The battery switch of an outdoor robot sits below a slot in the deck, and rain falls in beside its knob. Design the part that holds the switch and leads this water out, past the electronics.

Datum: the switch's axis, z = 0 at 22 mm below the deck's underside, y rearward.

- Deck slot: 24 mm wide, round ends centred at y = 0 and y = -29.
- Seal to the deck: foam, 3 mm free, 2 mm squeezed.
- Switch: 22 mm thread, 26 mm flange at z = 4, nut below.
- Tray wall: flat, at x = 17, with M3 countersunk holes at y = -44 and 18, z = 7.
- Tray floor: from z = -83 to -86, with a 12 mm hole at y = -29.

A hand presses on the knob with up to 50 N. Ten a year.

Well, switch seat and drainpipe want to be one piece, since every joint could leak onto the boards. With ten a year, I print it from PA12 powder.

The well follows the slot, 27 mm wide inside, which lets the 26 mm flange in. Its 3.5 mm rim ends at z = 20, where the foam is squeezed to 2 mm. The floor is 4 mm thick with a 22.3 mm hole, which the switch's flange covers. Hard plastic on a rough printed floor doesn't seal by itself, and a leak here would run down the thread to the live terminals. So the flange must be bedded in neutral-curing silicone all round before the nut is tightened.

The drain lies at the other end, y = -29, with a countersunk mouth. Its pipe is 10 mm outside and 6 mm inside, and ends at z = -88, 2 mm below the tray, so water drips clear.

The body is longer than the well, from y = -50 to 24. That leaves solid ends for two M3 heat-set inserts. A 50 N push 17 mm from the wall pulls about 60 N on each.

CAD program (CadQuery, mm):

```python
"""Switch pod. The well under the deck's slot. Its rim is sealed to the deck, and its downpipe ends outside, under the tray. Origin: under the main switch."""

import cadquery as cq

FOAM_GAP = 2
DECK_Z = 200
DECK_T = 2
SLOT_X, SLOT_W, SWITCH_Y, DRAIN_Y = 170, 24, 140, 111
TRAY_W = 380
TRAY_Z = 90
TRAY_T = 3
TRAY_IN = TRAY_W / 2 - TRAY_T
UNDER_DECK = DECK_Z - DECK_T
POD_Z, POD_H, POD_FLOOR, POD_YS, POD_SCREW_YS = 176, 14, 4, (90, 164), (96, 158)
WELL_W, WELL_WALL, DRAIN_D, DRAIN_BORE, DRAIN_END = SLOT_W + 3, 3.5, 10, 6, TRAY_Z - 2


def well(width, z=0):
    """Outline of the deck's slot and the well under it, from the main switch's axis."""
    return cq.Workplane("XY", origin=(0, (DRAIN_Y - SWITCH_Y) / 2, z)).slot2D(
        SWITCH_Y - DRAIN_Y + width, width, 90
    )


front, rear = (y - SWITCH_Y for y in POD_YS)
reach, drain = TRAY_IN - SLOT_X, DRAIN_Y - SWITCH_Y
pod = (
    cq.Workplane("XY")
    .box(2 * reach, rear - front, POD_H, centered=(True, True, False))
    .edges("|Z")
    .fillet(3)
    .translate((0, (front + rear) / 2, 0))
)
pod = pod.union(well(WELL_W + 2 * WELL_WALL).extrude(UNDER_DECK - FOAM_GAP - POD_Z))
downpipe = (
    cq.Workplane("XY")
    .center(0, drain)
    .circle(DRAIN_D / 2)
    .extrude(-(POD_Z - DRAIN_END))
    .faces("<Z")
    .chamfer(1)
)
pod = pod.union(downpipe)
pod = pod.cut(well(WELL_W, POD_FLOOR).extrude(UNDER_DECK - POD_Z))
pod = (
    pod.copyWorkplane(cq.Workplane("XY", origin=(0, 0, POD_FLOOR)))
    .pushPoints([(0, 0)])
    .hole(22.3)  # the switch's flange covers it, bedded in silicone
    .pushPoints([(0, drain)])
    .cskHole(DRAIN_BORE, DRAIN_D, 82)
    .copyWorkplane(cq.Workplane("YZ", origin=(reach, 0, 0)))
    .pushPoints([(y - SWITCH_Y, POD_H / 2) for y in POD_SCREW_YS])
    .hole(4, 7)  # heat-set inserts
)

result = pod
```
